- Two of these hold a drone's folding propeller blades between them, one above and one below.
- Datum: the motor shaft's axis.
- Shaft pilot: 3.97 mm. Two M3 screws at x ±6 clamp both plates, and a spacer 20 x 14 mm between them, to the motor's boss, 18 mm across.
- Blade pivots: screws with a 4 mm shoulder at x ±18. The shoulder is 10 mm long, as is the stack of plates and spacer, but a 0.5 mm shim under the head keeps it short of the nut, so it reaches only 1.5 mm into the lower plate. The blade eyes are 14 mm wide, with 9 mm washers.
- At 6,000 rpm each blade, 18 g with its centre of mass about 100 mm out, pulls with some 700 N, shared by the two plates.
- Uneven pivots would shake the aircraft.
- Rain and dust.
- 2,400 a year.

Balance comes first. The outline is laser-cut from 2 mm plate, but the holes that locate are not left to the laser: the 4 mm pilot and both 4 mm pivot holes are drilled and reamed in one jig, so the blades sit evenly about the shaft. The two screw holes are 3.2 mm, so the pilot alone centres the plate.

Each plate takes 350 N from a blade. At a pivot hole the section is (14 - 4) x 2 = 20 mm², or 18 MPa, and the hole's edge bears 350 / (4 x 2) = 44 MPa in the upper plate and 350 / (4 x 1.5) = 58 MPa in the lower, where the shoulder stops 0.5 mm short. Strength is ample. 7075 is chosen for the edges of the reamed holes, which must stay tight under a load that comes and goes with every flight.

The ends are rounded to the 14 mm width of the blade eyes, so they cover the washers. At the middle the plate widens to 18 mm to match the boss, with 6 mm blends.

The part in FreeCAD (millimetres):

```python
"""Hub plate."""

import math

import FreeCAD as App
import Part
from FreeCAD import Vector

HUB_PILOT_D, HUB_SCREW_X = 4, 6  # standard face: 4 mm pilot and two M3, 12 apart
HUB_T, HUB_W, HUB_BULGE_D, HUB_BLEND = 2, 14, 18, 6
PIVOT_X = 18
PIVOT_D = 4


def drilled(points, d):
    """Through holes along z, as a list of cutting tools."""
    return [Part.makeCylinder(d / 2, 1000, Vector(x, y, -500)) for x, y in points]


def hub_outline():
    w, r = HUB_W / 2, HUB_BULGE_D / 2

    # each blend touches the straight side and the bulge
    cy = w + HUB_BLEND
    cx = math.sqrt((r + HUB_BLEND) ** 2 - cy ** 2)
    tx, ty = cx * r / (r + HUB_BLEND), cy * r / (r + HUB_BLEND)
    a = (math.atan2(-cy, -cx) - math.pi / 2) / 2  # halfway between the two contacts
    mx, my = cx + HUB_BLEND * math.cos(a), cy + HUB_BLEND * math.sin(a)

    half = [
        Part.Arc(Vector(PIVOT_X, -w, 0), Vector(PIVOT_X + w, 0, 0), Vector(PIVOT_X, w, 0)).toShape(),
        Part.LineSegment(Vector(PIVOT_X, w, 0), Vector(cx, w, 0)).toShape(),
        Part.Arc(Vector(cx, w, 0), Vector(mx, my, 0), Vector(tx, ty, 0)).toShape(),
        Part.Arc(Vector(tx, ty, 0), Vector(0, r, 0), Vector(-tx, ty, 0)).toShape(),
        Part.Arc(Vector(-tx, ty, 0), Vector(-mx, my, 0), Vector(-cx, w, 0)).toShape(),
        Part.LineSegment(Vector(-cx, w, 0), Vector(-PIVOT_X, w, 0)).toShape(),
    ]
    other_half = [e.rotated(Vector(0, 0, 0), Vector(0, 0, 1), 180) for e in half]
    return Part.Face(Part.Wire(half + other_half))


HUB_SCREWS = [(HUB_SCREW_X, 0), (-HUB_SCREW_X, 0)]
HUB_SCREW_HOLE = 3.2

plate = hub_outline().extrude(Vector(0, 0, HUB_T))
plate = plate.cut(drilled([(0, 0)], HUB_PILOT_D) + drilled([(PIVOT_X, 0), (-PIVOT_X, 0)], PIVOT_D) + drilled(HUB_SCREWS, HUB_SCREW_HOLE))

result = plate
Part.show(result)
```
